- Middle shell of a small servo, carrying motor, sensor, gear pins and lower output bearing. 20,000 a year; wet, oily.
- Datum: centre of the servo's base; y towards the output, z up. All in mm.
- Covers: joints at z 2.5 and 23, 20 × 40 outside, 0.7 seal cords. Four 1.7 screws at (±7.35, ±17.35). The top cover carries the servo; its corner posts stand 10.7 apart.
- Motor: 17 diameter, y −9.45, face at z 21.05, pilot 5, M1.6 screws at x ±5.5. Its pinion reaches z 24.85.
- Pins, 1.99: one at y −0.75 in a 4 × 1.4 bush below z 23.05, a 14.8 wheel turning just above; one at y −9.75, held between z 25.95 and 28.15 inside a turning cup of 8.2 bore.
- Bearing 6 × 10 × 3: y 10, underside z 24.9, up to 270 N sideways. The output gear turns round it, 12 across from z 24.9 and 16.6 from z 26.65.
- Sensor: 10 square, y 10, face z 20.15, pilot 5, shaft 3. A 1.7 screw from below at y 2.7 holds its ear, upper face z 16.25.
- Board: 15.4 × 35.4, top z 3.65. Lead: +y end, z 6.4, in a rubber grommet that needs a notch 6 wide up to z 8.2. Behind it stands the bottom cover's tongue, 9 wide, up to z 5; the cover must not go on the wrong way round.

One moulding in glass-filled nylon holds the lower end of every axis, so only the upper ends depend on how a second shell is located. It is cored from below, with 0.5° of draft.

A 2 mm deck separates motor and gears. The far pin stands right over the motor pinion, so a bridge 7.6 mm across spans it, open towards the wheel on the other pin. The bridge is 1.1 mm thick, and together with a 4.4 mm boss on it grips the pin for 2.2 mm.

The bearing sits on a hollow post round the sensor's shaft. At its shoulder, 270 N × 1.5 mm over a section modulus of 19.8 mm³ is 20 MPa. The foot flares to 9.4 mm and is braced to both sides and the end.

Lips above the rim fit the top cover's posts and walls with 0.03 mm of play and pass the side load on. The lip at the output end is 2.5 mm high. Screw holes are cored from both ends, which halves the length of the slender core pins.

CAD program (CadQuery, mm):

```python
"""Middle case."""

import math
import cadquery as cq

CASE_W = 20
CASE_L = 40
CORNER_R = 1.3
WALL, DRAFT = 1.25, 0.5
LEAN = math.tan(math.radians(DRAFT))
LOWER_SEAM, UPPER_SEAM = 2.5, 23
ROOM_W, ROOM_L = CASE_W - 2 * WALL, CASE_L - 2 * WALL
SHELL_PLAY, LOCATING_PLAY = 0.1, 0.03
SPIGOT_W, SPIGOT_L, SPIGOT_R = ROOM_W - SHELL_PLAY, ROOM_L - SHELL_PLAY, 1
SPIGOT_T, LEAD_IN = 0.8, 0.3
GROOVE_W = 0.85
GROOVE_H = 0.55
SCREW_X, SCREW_Y = 7.35, 17.35
SCREW_SPOTS = [(sx * SCREW_X, sy * SCREW_Y) for sy in (-1, 1) for sx in (-1, 1)]
PILOT_D = 1.35
CLEAR_D = 1.9
POST_R = 2
INSIDE_R = 0.4
RIM_Z, WELL_DEPTH, DECK_T = UPPER_SEAM + GROOVE_H, 0.5, 2
DECK_Z = RIM_Z - WELL_DEPTH
UNDER_DECK = DECK_Z - DECK_T
LOCATOR_T, LOCATOR_TOP, LOCATOR_L, LOCATOR_Y = 1.2, RIM_Z + 1, 4, 12.5
END_LOCATOR_L, END_LOCATOR_TOPS = 2 * (SCREW_X - POST_R) - LOCATING_PLAY, (LOCATOR_TOP, RIM_Z + 2.5)
BRIDGE_D, BRIDGE_FRONT, BRIDGE_UNDER, BRIDGE_Z = 7.6, 1.1, DECK_Z + 2.1, DECK_Z + 3.2
BRIDGE_BOSS_D = 4.4
RIB_T, BRACE_T = 1, 1.4
CRADLE_H, CRADLE_ANGLE = 8, 70
LEDGE_X, LEDGE_YS = 6.9, (1, 11)
KEY_RIB_X, KEY_RIB_H = 3.2, 1
POCKET_H, POT_SEAT_D, POT_SEAT_H, POT_WEB_W, POT_WEB_L = 3, 7.4, 0.9, 2.6, 3
COVER_TOP, COVER_RIM_Z = LOWER_SEAM + GROOVE_H, 3.6
CORE_PIN_L = (RIM_Z - COVER_TOP) / 2  # each screw hole is cored from both ends
# module and teeth of each gear
MOTOR_PINION, FIRST_WHEEL = (0.3, 10), (0.3, 48)
SECOND_PINION, THIRD_WHEEL = (0.4, 10), (0.4, 35)
THIRD_PINION, OUTPUT_WHEEL = (0.5, 11), (0.5, 32)


def centres(pinion, wheel):
    module, teeth = pinion
    return module * (teeth + wheel[1]) / 2


OUTPUT_Y = 10
MIDDLE_Y = OUTPUT_Y - centres(THIRD_PINION, OUTPUT_WHEEL)
FAR_Y = MIDDLE_Y - centres(SECOND_PINION, THIRD_WHEEL)
MOTOR_Y = MIDDLE_Y - centres(MOTOR_PINION, FIRST_WHEEL)
PIN_BORE = 2
PIN_PLAY = 0.01
PIN_GRIP = 0.02
PIN_D = PIN_BORE - PIN_PLAY
FAR_PIN_L = 9
PLASTIC_PRESS = 0.04
END_PLAY, GEAR_PLAY, BREAK = 0.05, 0.15, 0.1
BUSH_SEAT_D = 4
BUSH_L = 1.4
BUSH_FLANGE_T = 0.3
BUSH_SEAT_H = BUSH_L + END_PLAY
FACE_GAP = 0.45  # between gears that overlap without meshing: three times their end float
FIRST_STUB_L = 1.1
SECOND_STUB_L = 2.3
SECOND_WHEEL_B = 1.3
THIRD_STUB_L = 2.25
OUTPUT_B = 3.8
FIRST_PINION_B, THIRD_PINION_B = SECOND_WHEEL_B + 2 * FACE_GAP, OUTPUT_B + FACE_GAP
FIRST_Z = DECK_Z + BUSH_FLANGE_T
SECOND_WHEEL_Z = FIRST_Z + FIRST_STUB_L + FACE_GAP
THIRD_Z = FIRST_Z + FIRST_STUB_L + FIRST_PINION_B
THIRD_WHEEL_Z = THIRD_Z + THIRD_PINION_B
THIRD_TOP = THIRD_WHEEL_Z + THIRD_STUB_L
CUP_H = THIRD_WHEEL_Z - FACE_GAP - SECOND_WHEEL_Z
BRIDGE_TOP = SECOND_WHEEL_Z + CUP_H - SECOND_STUB_L
TOP_BUSH_Z = THIRD_TOP + GEAR_PLAY + BUSH_FLANGE_T
FAR_PIN_Z = TOP_BUSH_Z + BUSH_L - END_PLAY - FAR_PIN_L
BEARING_BORE = 6
BEARING_W = 3
RELIEF = 0.2
LOWER_BEARING_Z = SECOND_WHEEL_Z
POST_SHOULDER_D = 6.9
POST_FOOT_D = 9.4
POST_FLAT = 3.15
COUPLER_Z = LOWER_BEARING_Z + BEARING_W + RELIEF
MOTOR_D = 17
MOTOR_L = 17
MOTOR_PILOT_D = 5
MOTOR_SCREW_X = 5.5
MOTOR_SCREW_CLEAR = 1.8
POT_W = 10
POT_H = 5.5
POT_R = 1
POT_PILOT_D = 5
POT_SHAFT_HOLE = 3.2
POT_EAR_Y, POT_EAR_W, POT_EAR_T, POT_SCREW_L, TIP_ROOM = -7.3, 4, 1.6, 6, 0.6
POT_FACE_Z = UNDER_DECK - POT_SEAT_H
POT_Z = POT_FACE_Z - POT_H
BOARD_T = 0.8
MOTOR_GAP = 0.4
BOARD_Z = UNDER_DECK - MOTOR_L - MOTOR_GAP - BOARD_T
BOARD_TOP = BOARD_Z + BOARD_T
NOTCH_W, NOTCH_TOP, NOTCH_R = 6, 8.2, 1


def level(z, y=0):
    return cq.Workplane("XY", origin=(0, y, z))


def rounded_rect(width, length, radius):
    return cq.Sketch().rect(width, length).vertices().fillet(radius)


def cone(bottom_r, top_r, height, y, z):
    """A cone that stands on z."""
    return cq.Workplane(obj=cq.Solid.makeCone(bottom_r, top_r, height, cq.Vector(0, y, z), cq.Vector(0, 0, 1)))


def shell_room(bottom, top, play):
    """The inside of a shell between its four corner posts, drafted from its mouth."""
    r = POST_R + (top - bottom) * LEAN
    posts = (
        level(top)
        .rarray(ROOM_W, ROOM_L, 2, 2)
        .placeSketch(rounded_rect(ROOM_W - 2 * (SCREW_X - r), ROOM_L - 2 * (SCREW_Y - r), r))
        .extrude(bottom - top, taper=DRAFT)
    )
    return (
        level(bottom)
        .rect(SPIGOT_W + play, SPIGOT_L + play)
        .extrude(top - bottom, taper=DRAFT)
        .cut(posts)
        .edges()
        .filter(
            lambda e: e.Length() > top - bottom
            and abs(e.tangentAt(0).z) > 0.9
            and max(abs(e.Center().x) - SCREW_X, abs(e.Center().y) - SCREW_Y) > 1
        )
        .fillet(INSIDE_R + BREAK)
    )


def middle_case_skin():
    """Walls, deck and all that stands on the deck."""
    skin = (
        level(LOWER_SEAM)
        .placeSketch(rounded_rect(CASE_W, CASE_L, CORNER_R))
        .extrude(UPPER_SEAM - LOWER_SEAM, taper=DRAFT)
    )
    skin = skin.union(level(UPPER_SEAM).placeSketch(rounded_rect(SPIGOT_W, SPIGOT_L, SPIGOT_R)).extrude(GROOVE_H))

    # the gears lie in a shallow well between the corner posts
    corner_posts = (
        level(RIM_Z)
        .rarray(ROOM_W, ROOM_L, 2, 2)
        .placeSketch(rounded_rect(ROOM_W - 2 * (SCREW_X - POST_R), ROOM_L - 2 * (SCREW_Y - POST_R), POST_R))
        .extrude(-WELL_DEPTH)
    )
    well = (
        level(RIM_Z)
        .rect(SPIGOT_W - 2 * SPIGOT_T, SPIGOT_L - 2 * (LOCATOR_T + INSIDE_R))
        .extrude(-WELL_DEPTH)
        .cut(corner_posts)
    )
    skin = skin.cut(well)

    # side lips that locate the top case
    side_lips = (
        level(DECK_Z)
        .rarray(SPIGOT_W - LOCATOR_T, 2 * LOCATOR_Y, 2, 2)
        .rect(LOCATOR_T, LOCATOR_L)
        .extrude(LOCATOR_TOP - DECK_Z)
    )
    skin = skin.union(side_lips).edges(">Z").edges("<X or >X").chamfer(LEAD_IN)

    # the end lips fit between the top case's corner posts and pass the side load of the output into them
    for turn, top in zip((180, 0), END_LOCATOR_TOPS):
        lip = (
            level(RIM_Z, (SPIGOT_L - LOCATOR_T) / 2)
            .rect(END_LOCATOR_L, LOCATOR_T)
            .extrude(top - RIM_Z, taper=DRAFT)
            .edges("not #Z")
            .edges(">Y")
            .fillet(INSIDE_R + BREAK)
            .faces(">Z")
            .edges("not <Y")
            .chamfer(LEAD_IN)
        )
        skin = skin.union(lip.rotate((0, 0, 0), (0, 0, 1), turn))

    # bridge over the motor pinion, open toward the first wheel
    bridge_h = BRIDGE_Z - DECK_Z
    bridge = (
        level(DECK_Z, FAR_Y)
        .circle(BRIDGE_D / 2)
        .extrude(bridge_h)
        .cut(level(DECK_Z, MOTOR_Y + BRIDGE_FRONT + BRIDGE_D / 2).rect(BRIDGE_D, BRIDGE_D).extrude(bridge_h))
        .union(level(DECK_Z, MOTOR_Y).circle(MOTOR_PILOT_D / 2).extrude(bridge_h))
    )
    skin = skin.union(bridge)
    skin = skin.union(level(BRIDGE_Z, FAR_Y).circle(BRIDGE_BOSS_D / 2).extrude(BRIDGE_TOP - BRIDGE_Z))

    # post of the lower bearing: its foot is flared, flat beside the first wheel, and braced to both sides and the end
    end_brace_l = (SPIGOT_L - LOCATOR_T) / 2 - OUTPUT_Y
    skin = skin.union(level(DECK_Z, OUTPUT_Y).rect(SPIGOT_W - LOCATOR_T, BRACE_T).extrude(LOCATOR_TOP - DECK_Z))
    skin = skin.union(
        level(DECK_Z, OUTPUT_Y + end_brace_l / 2).rect(BRACE_T, end_brace_l).extrude(LOCATOR_TOP - DECK_Z)
    )
    journal_r, post_top = (BEARING_BORE + PLASTIC_PRESS) / 2, LOWER_BEARING_Z + BEARING_W
    post = (
        cq.Workplane("XZ", origin=(0, OUTPUT_Y, 0))
        .moveTo(0, DECK_Z)
        .lineTo(POST_FOOT_D / 2, DECK_Z)
        .lineTo(POST_SHOULDER_D / 2, LOWER_BEARING_Z)
        .lineTo(journal_r + BREAK, LOWER_BEARING_Z)
        .tangentArcPoint((journal_r, LOWER_BEARING_Z + BREAK), relative=False)
        .lineTo(journal_r, post_top - LEAD_IN)
        .lineTo(journal_r - LEAD_IN, post_top)
        .lineTo(0, post_top)
        .close()
        .revolve(360, (0, 0, 0), (0, 1, 0))
    )
    beside_flat = (
        cq.Workplane("XZ", origin=(0, OUTPUT_Y - POST_FLAT, 0)).rect(CASE_W, 2 * CASE_L).extrude(POST_FOOT_D)
    )
    skin = skin.union(post.cut(beside_flat))

    skin = skin.cut(level(DECK_Z, MIDDLE_Y).circle(BUSH_SEAT_D / 2).extrude(-BUSH_SEAT_H))
    skin = skin.cut(cone(BUSH_SEAT_D / 2, BUSH_SEAT_D / 2 + BREAK, RELIEF, MIDDLE_Y, DECK_Z - RELIEF))
    socket_r = (PIN_D - PIN_GRIP) / 2
    skin = skin.cut(level(BRIDGE_TOP, FAR_Y).circle(socket_r).extrude(FAR_PIN_Z - BRIDGE_TOP))
    skin = skin.cut(cone(socket_r, socket_r + BREAK, RELIEF, FAR_Y, BRIDGE_TOP - RELIEF))

    # upper halves of the screw holes
    return skin.cut(
        level(RIM_Z)
        .pushPoints(SCREW_SPOTS)
        .circle(CLEAR_D / 2 + CORE_PIN_L * LEAN)
        .extrude(-CORE_PIN_L, taper=DRAFT)
    )


room = shell_room(COVER_TOP, UNDER_DECK, SHELL_PLAY).faces(">Z").edges().fillet(INSIDE_R)
room = room.union(level(COVER_TOP, MOTOR_Y).circle(SPIGOT_W / 2).extrude(UNDER_DECK - COVER_TOP, taper=DRAFT))

# cradle beside the motor, ledges that the board is pressed against, pocket and screw boss of the potentiometer
cradle_r = (MOTOR_D + SHELL_PLAY + WALL) / 2
cradle_in, cradle_out = cradle_r - WALL / 2, cradle_r + WALL / 2
half_sin, half_cos = math.sin(math.radians(CRADLE_ANGLE / 2)), math.cos(math.radians(CRADLE_ANGLE / 2))
tip_x = cradle_r * half_sin + WALL / 2 * half_cos
tip_y = cradle_r * half_cos - WALL / 2 * half_sin
cradle = (
    level(UNDER_DECK, MOTOR_Y)
    .moveTo(cradle_out * half_sin, cradle_out * half_cos)
    .threePointArc((0, cradle_out), (-cradle_out * half_sin, cradle_out * half_cos))
    .threePointArc((-tip_x, tip_y), (-cradle_in * half_sin, cradle_in * half_cos))
    .threePointArc((0, cradle_in), (cradle_in * half_sin, cradle_in * half_cos))
    .threePointArc((tip_x, tip_y), (cradle_out * half_sin, cradle_out * half_cos))
    .close()
    .extrude(-CRADLE_H, taper=DRAFT)
)
room = room.cut(cradle)
ledges = (
    level(UNDER_DECK)
    .pushPoints([(sx * ROOM_W / 2, y) for y in LEDGE_YS for sx in (-1, 1)])
    .placeSketch(rounded_rect(ROOM_W - 2 * LEDGE_X, RIB_T + BREAK, LEAD_IN))
    .extrude(BOARD_TOP - UNDER_DECK, taper=DRAFT)
)
room = room.cut(ledges)
pocket_w = POT_W + LOCATING_PLAY
pocket = (
    level(UNDER_DECK, OUTPUT_Y)
    .placeSketch(rounded_rect(pocket_w + 2 * RIB_T, pocket_w + 2 * RIB_T, POT_R + RIB_T))
    .extrude(-POCKET_H)
    .cut(level(UNDER_DECK, OUTPUT_Y).placeSketch(rounded_rect(pocket_w, pocket_w, POT_R)).extrude(-POCKET_H))
)
room = room.cut(pocket)
room = room.cut(level(UNDER_DECK, OUTPUT_Y).circle(POT_SEAT_D / 2).extrude(-POT_SEAT_H))
boss_r = (POT_EAR_W + RELIEF) / 2
web_y = -math.sqrt(boss_r**2 - (POT_WEB_W / 2) ** 2)
screw_boss = (
    level(UNDER_DECK, OUTPUT_Y + POT_EAR_Y)
    .moveTo(-POT_WEB_W / 2, -POT_WEB_L)
    .lineTo(POT_WEB_W / 2, -POT_WEB_L)
    .lineTo(POT_WEB_W / 2, web_y)
    .threePointArc((0, boss_r), (-POT_WEB_W / 2, web_y))
    .close()
    .extrude(POT_Z + POT_EAR_T - UNDER_DECK, taper=DRAFT)
)
room = room.cut(screw_boss)

# two ribs at the motor end, which the cover's tongue meets if it is the wrong way round
key_ribs = (
    level(UNDER_DECK, -ROOM_L / 2)
    .pushPoints([(-KEY_RIB_X, 0), (KEY_RIB_X, 0)])
    .placeSketch(rounded_rect(RIB_T + BREAK, 2 * KEY_RIB_H, LEAD_IN))
    .extrude(COVER_RIM_Z + RELIEF - UNDER_DECK, taper=DRAFT)
)
room = room.cut(key_ribs)

case = middle_case_skin().cut(room)
groove = (
    level(LOWER_SEAM)
    .placeSketch(rounded_rect(SPIGOT_W + 2 * GROOVE_W, SPIGOT_L + 2 * GROOVE_W, SPIGOT_R + GROOVE_W))
    .extrude(GROOVE_H)
)
case = case.cut(groove)

# seat of the motor's pilot, which runs up under the bridge, and its screw holes
case = case.cut(level(UNDER_DECK, MOTOR_Y).circle(MOTOR_PILOT_D / 2).extrude(BRIDGE_UNDER - UNDER_DECK))
case = case.cut(cone(MOTOR_PILOT_D / 2 + LEAD_IN, MOTOR_PILOT_D / 2, LEAD_IN, MOTOR_Y, UNDER_DECK))
case = case.cut(
    level(UNDER_DECK, MOTOR_Y)
    .pushPoints([(-MOTOR_SCREW_X, 0), (MOTOR_SCREW_X, 0)])
    .circle(MOTOR_SCREW_CLEAR / 2)
    .extrude(DECK_T)
)

# holes for the potentiometer's pilot, shaft and screw
case = case.cut(level(POT_FACE_Z, OUTPUT_Y).circle(POT_PILOT_D / 2).extrude(POT_SEAT_H))
case = case.cut(cone(POT_PILOT_D / 2 + RELIEF, POT_PILOT_D / 2, RELIEF, OUTPUT_Y, POT_FACE_Z))
case = case.cut(cone(POT_SHAFT_HOLE / 2 + BREAK, POT_SHAFT_HOLE / 2, COUPLER_Z - POT_FACE_Z, OUTPUT_Y, POT_FACE_Z))
case = case.cut(
    level(POT_Z + POT_EAR_T, OUTPUT_Y + POT_EAR_Y)
    .circle((PILOT_D + BREAK) / 2)
    .extrude(POT_SCREW_L - POT_EAR_T + TIP_ROOM, taper=DRAFT)
)

# lower halves of the screw holes
case = case.cut(
    level(COVER_TOP)
    .pushPoints(SCREW_SPOTS)
    .circle(CLEAR_D / 2 + CORE_PIN_L * LEAN)
    .extrude(CORE_PIN_L, taper=DRAFT)
)

# notch for the grommet
notch_foot = (NOTCH_W + RELIEF) / 2
notch_head = notch_foot - NOTCH_TOP * math.tan(math.radians(2 * DRAFT))
notch = (
    cq.Workplane("XZ", origin=(0, CASE_L / 2, 0))
    .polyline([(-notch_foot, 0), (notch_foot, 0), (notch_head, NOTCH_TOP), (-notch_head, NOTCH_TOP)])
    .close()
    .extrude(2 * WALL)
    .edges("|Y")
    .edges(">Z")
    .fillet(NOTCH_R)
)
case = case.cut(notch)

result = case
```
